A shelf with the battery, valves and controls spans the hull of our slope carrier, and it needs something to rest on at each side. That is your part, 120 a year.

Datum: the hull side's inner face, at the level of the shelf's underside, above the lift pivot; y runs rearward. The shelf has 9 mm holes for M8 screws, 31 mm in from the hull, at y = -154, 0 and 154. The hull's side is 4.76 mm steel plate. It stands above the shelf's level only between about y = -25 and 121; further forward its edge falls away, and at y = -40 it is already 32 mm below the shelf's underside. A 72 mm opening for the pivot is centred 72 mm below the datum.

The loaded shelf weighs about 35 kg. Allow three times that for jolts, so some 520 N a side. The screws must go in from above with nobody holding a nut.

520 N at 31 mm from the wall is only 16 Nm, so a plain angle will do. I laser-cut it from 4.76 mm S355, bend it once and weld it to the hull.

The level leg is 45 mm wide, which leaves almost 14 mm of metal beyond the centres of the screw holes. The upright leg is 35 mm high, because the pivot's opening begins 36 mm down.

At 344 mm the ledge reaches 18 mm past the outer holes. Its front part has no hull behind it, and there the upright leg works as a beam: even half the load, 260 N, at 114 mm from the hull gives only about 30 MPa in a section of 35 × 4.76 mm. Three holes lie under the shelf's. Hexagon weld nuts to DIN 929 go under them, so that the screws can be driven from above. The nuts' centring collar is 10.5 mm across, 1.5 mm too much for a 9 mm hole like the shelf's, so the ledge's holes are 10.6 mm.

The part in CadQuery (millimetres):

```python
"""Shelf ledge. x counts from the middle of the hull, so the datum on the hull side's inner face lies at x = TUB_IN, 291.24."""

import cadquery as cq

PLATE_5 = 4.76
BEND_R = 9
WELD_NUT_HOLE = 10.6  # takes the 10.5 collar of an M8 weld nut, DIN 929
TUB_X = 296
TUB_IN = TUB_X - PLATE_5
LEDGE_PITCH, LEDGE_L, LEDGE_LEG, LEDGE_DROP = 154, 344, 45, 35
SHELF_SCREW_X = 260
CORNER = 4


def make_shelf_ledge():
    outer = BEND_R + PLATE_5
    ledge = (
        cq.Workplane("XZ")
        .moveTo(TUB_IN, -LEDGE_DROP)
        .lineTo(TUB_IN, -outer)
        .tangentArcPoint((-outer, outer))
        .lineTo(TUB_IN - LEDGE_LEG, 0)
        .lineTo(TUB_IN - LEDGE_LEG, -PLATE_5)
        .lineTo(TUB_IN - outer, -PLATE_5)
        .tangentArcPoint((BEND_R, -BEND_R))
        .lineTo(TUB_IN - PLATE_5, -LEDGE_DROP)
        .close()
        .extrude(LEDGE_L / 2, both=True)
    )
    # free corners of both legs
    ledge = ledge.edges("|Z and <X").fillet(CORNER)
    ledge = ledge.edges("|X and <Z").fillet(CORNER)

    holes = (
        cq.Workplane("XY", origin=(SHELF_SCREW_X, 0, 0))
        .pushPoints([(0, y) for y in (-LEDGE_PITCH, 0, LEDGE_PITCH)])
        .circle(WELD_NUT_HOLE / 2)
        .extrude(8, both=True)
    )
    return ledge.cut(holes)


result = make_shelf_ledge()
```
